- Carries cables across the base of an outdoor chiller, between two long trays that run parallel.
- The long trays' facing edges are 580 mm apart. Their floors are 2 mm thick and lie on the same steel members as this part.
- Busiest case: four bundles, each about 40 mm thick, of three 95 mm² motor leads and an earth. They run 70 and 140 mm to either side of the tray's middle.
- The bundles must be tied down at least every 200 mm, and tied from above, as the underside can't be reached.
- A steel member 65 mm wide runs beneath, along the whole crossing. Where the motor leads run, it lies under the tray's middle; at the chiller's other crossing, its middle is 145 mm to one side, away from the cables there.
- Rain must drain away.
- 120 a year.

Cables of this weight need a floor, two sides and places to tie. I cut the tray by laser from 2 mm S235 and fold up two sides of 45 mm, just above the bundles. It is 580 mm long, to butt against both long trays, and 360 mm wide, which leaves about 20 mm outside the outer bundles. Mild steel welds to the trays and the member, and is painted with them afterwards.

The floor has thirty slots of 30 × 8 mm: three rows 200 mm apart, ten slots in each at 35 mm. That pitch puts a slot 17.5 mm to either side of every bundle's middle, so a tie goes down through one and comes up through the next. The slots also let the rain out. At this volume the laser cuts them with the outline, and no punch is needed.

CAD program (FreeCAD, mm):

```python
"""Cross cable tray."""

import FreeCAD as App
import Part
from FreeCAD import Vector
from math import cos, radians, sin

SHEET_T = 2
BAY_X = 2400
TRAY_SIDE, TRAY_SLOT, TRAY_SLOT_PITCH = 45, (30, 8), (200, 35)
REAR_TRAY, FRONT_TRAY = ((-BAY_X, BAY_X), (520, 660)), ((-1100, 1540), (-290, -60))
CROSS_TRAY_WIDE = 360


def polar(r, angle):
    return r * cos(radians(angle)), r * sin(radians(angle))


def bend_radius(t):
    return t if t < 6 else 1.5 * t


def channel(xs, ys, high, t):
    """A folded channel along x, open at the top."""
    inner = bend_radius(t)
    outer = inner + t
    left, right = ys[0] + outer, ys[1] - outer

    def point(y, z):
        return Vector(xs[0], y, z)

    def line(a, b):
        return Part.makeLine(point(*a), point(*b))

    def bend(y, r, start, end):
        angles = (start, (start + end) / 2, end)
        offsets = [polar(r, angle) for angle in angles]
        return Part.Arc(*[point(y + u, outer + v) for u, v in offsets]).toShape()

    section = Part.Wire([
        line((ys[0], high), (ys[0], outer)),
        bend(left, outer, 180, 270),
        line((left, 0), (right, 0)),
        bend(right, outer, 270, 360),
        line((ys[1], outer), (ys[1], high)),
        line((ys[1], high), (ys[1] - t, high)),
        line((ys[1] - t, high), (ys[1] - t, outer)),
        bend(right, inner, 360, 270),
        line((right, t), (left, t)),
        bend(left, inner, 270, 180),
        line((ys[0] + t, outer), (ys[0] + t, high)),
        line((ys[0] + t, high), (ys[0], high)),
    ])
    return Part.Face(section).extrude(Vector(xs[1] - xs[0], 0, 0))


def slot(length, width, depth):
    """A round-ended slot along x, centred on the origin."""
    r = width / 2
    h = length / 2 - r
    profile = Part.Wire([
        Part.makeLine(Vector(-h, -r, 0), Vector(h, -r, 0)),
        Part.Arc(Vector(h, -r, 0), Vector(h + r, 0, 0), Vector(h, r, 0)).toShape(),
        Part.makeLine(Vector(h, r, 0), Vector(-h, r, 0)),
        Part.Arc(Vector(-h, r, 0), Vector(-h - r, 0, 0), Vector(-h, -r, 0)).toShape(),
    ])
    return Part.Face(profile).extrude(Vector(0, 0, depth))


def cable_tray(xs, ys, high):
    """A slotted tray along x."""
    tray = channel(xs, ys, high, SHEET_T)
    rows = []
    for (a, b), pitch in zip((xs, ys), TRAY_SLOT_PITCH):
        count = int((b - a - 35) // pitch) + 1
        first = (a + b) / 2 - (count - 1) * pitch / 2
        rows.append([first + i * pitch for i in range(count)])
    cutter = slot(*TRAY_SLOT, SHEET_T)
    slots = [cutter.translated(Vector(x, y, 0)) for x in rows[0] for y in rows[1]]
    return tray.cut(slots)


tray = cable_tray((FRONT_TRAY[1][1], REAR_TRAY[1][0]), (-CROSS_TRAY_WIDE / 2, CROSS_TRAY_WIDE / 2), TRAY_SIDE)

result = tray
Part.show(result)
```
